Seal between a sheet steel connector box and the machined iron base of a welding robot. Sizes are from the middle of the box.

- The box is 210 wide and 108 mm high, and open toward the base. Above and below, only the 1.9 mm edge of its sheet meets the base; at each side a flat ear reaches 17 mm outward. At the four corners the ears' bends, of 3.9 mm outer radius, curve away from the base; the seams there are filled with sealant.
- Four M4 screws pass the ears, at ±114.5 across and ±35 up.
- The base's face is flat all round the box. Its cable window spans -86 to 18 across and -32 to 30 up.
- An earth tag, 8 mm wide, is screwed to the base at -36 across and -44 up, and must touch bare metal.
- Dust, fume and traces of grease; the box comes off for service.
- 400 a year.

The awkward places are the top and bottom, where a thin sheet edge does the sealing with no screw near it. That wants soft rubber with some width to spare. I take NBR, which stands grease, cut from 1.5 mm sheet on a steel-rule die. The screws press it to about 1.25 mm, or 17 %.

The outline is 244 x 110 mm: flush with the ears' ends and 1 mm beyond the box above and below. The opening is 198 x 98 mm. That leaves a 6 mm strip along top and bottom, with 1 mm outside the sheet edge and 3.1 mm inside it, so the edge stays on rubber if the box sits a little off. The opening's lower side lies at -49, just below the earth tag at -48, so the tag lands on metal.

At the sides the strip is 23 mm wide and carries four 4.5 mm holes, with 5.25 mm of rubber outside each.

At the corners the rubber can't follow the ears' bends, as it rises only 0.25 mm where nothing presses it. The sealant must fill the bends there, level with the ears' flat faces and the sheet edge, and set before the box goes on. Any hollow left in it lets dust in.

The part in build123d (millimetres):

```python
"""Box gasket. x runs across and y up; the middle of the box lies at x = 0, y = 74."""

import math
from build123d import *

DRAFT = 1.5  # degrees
CLEAR = {3: 3.4, 4: 4.5, 5: 5.5, 6: 6.6, 8: 9, 10: 11, 16: 18}  # clearance holes
GASKET_T = 1.5
BOX_W = 210
BOX_Z = (20, 128)
BOX_EAR = 17
BOX_SCREWS = (229, 70)


def grid(dx, dy, x=0, y=0):
    """The four corners of a rectangle about (x, y)."""
    return [(x + a * dx / 2, y + b * dy / 2) for a, b in ((1, 1), (-1, 1), (-1, -1), (1, -1))]


def tangents(circles, inset=0):
    """For an outline that runs anticlockwise round circles: each arc's start, middle and end, and its signed radius."""
    normals = []
    for (x, y, r), (u, v, s) in zip(circles, circles[1:] + circles[:1]):
        normals.append(math.atan2(v - y, u - x) + math.asin((r - s) / math.hypot(u - x, v - y)) - math.pi / 2)
    arcs = []
    for k, (x, y, r) in enumerate(circles):
        turn = (normals[k] - normals[k - 1]) % math.tau - math.tau * (r < 0)
        arcs.append([(x + (r - inset) * math.cos(a), y + (r - inset) * math.sin(a)) for a in (normals[k - 1], normals[k - 1] + turn / 2, normals[k])] + [r - inset])
    return arcs


def outline(circles, plane=Plane.XY, inset=0):
    """That outline as a wire of arcs and lines."""
    arcs, edges = tangents(circles, inset), []
    for arc, after in zip(arcs, arcs[1:] + arcs[:1]):
        points = [plane.from_local_coords(p) for p in (*arc[:3], after[0])]
        edges += [Edge.make_three_point_arc(*points[:3]), Edge.make_line(*points[2:])]
    return Wire(edges)


def rounded_box(x0, x1, y0, y1, r):
    """The circles of a rectangle with round corners."""
    return [(x1 - r, y0 + r, r), (x1 - r, y1 - r, r), (x0 + r, y1 - r, r), (x0 + r, y0 + r, r)]


def slab(circles, low, high, plane=Plane.XY, inset=0, draft=DRAFT, edge=0, bevel=0):
    """An outline drawn from low to high along the plane's normal, with draft, and a round or bevelled far edge."""
    far = outline(circles, plane.offset(high), inset + abs(high - low) * math.tan(math.radians(draft)))
    near = outline(circles, plane.offset(low), inset)
    solid = Solid.make_loft([near, far], ruled=True) if draft else Solid.extrude(Face(near), plane.z_dir * (high - low))
    rim = [e for e in solid.edges() if abs(plane.to_local_coords(e.center()).Z - high) < 1e-3]
    return solid.fillet(edge, rim) if edge else solid.chamfer(bevel, None, rim) if bevel else solid


BOX_HOLES = grid(*BOX_SCREWS, 0, sum(BOX_Z) / 2)
GASKET = rounded_box(-BOX_W / 2 - BOX_EAR, BOX_W / 2 + BOX_EAR, BOX_Z[0] - 1, BOX_Z[1] + 1, 3), rounded_box(6 - BOX_W / 2, BOX_W / 2 - 6, BOX_Z[0] + 5, BOX_Z[1] - 5, 3)


def flat_gasket(outside, window, holes):
    with BuildPart() as gasket:
        add(slab(outside, 0, GASKET_T, draft=0))
        add(slab(window, 0, GASKET_T, draft=0), mode=Mode.SUBTRACT)
        with Locations(holes):
            Hole(CLEAR[4] / 2, GASKET_T)
    return gasket.part


result = flat_gasket(*GASKET, BOX_HOLES)
```
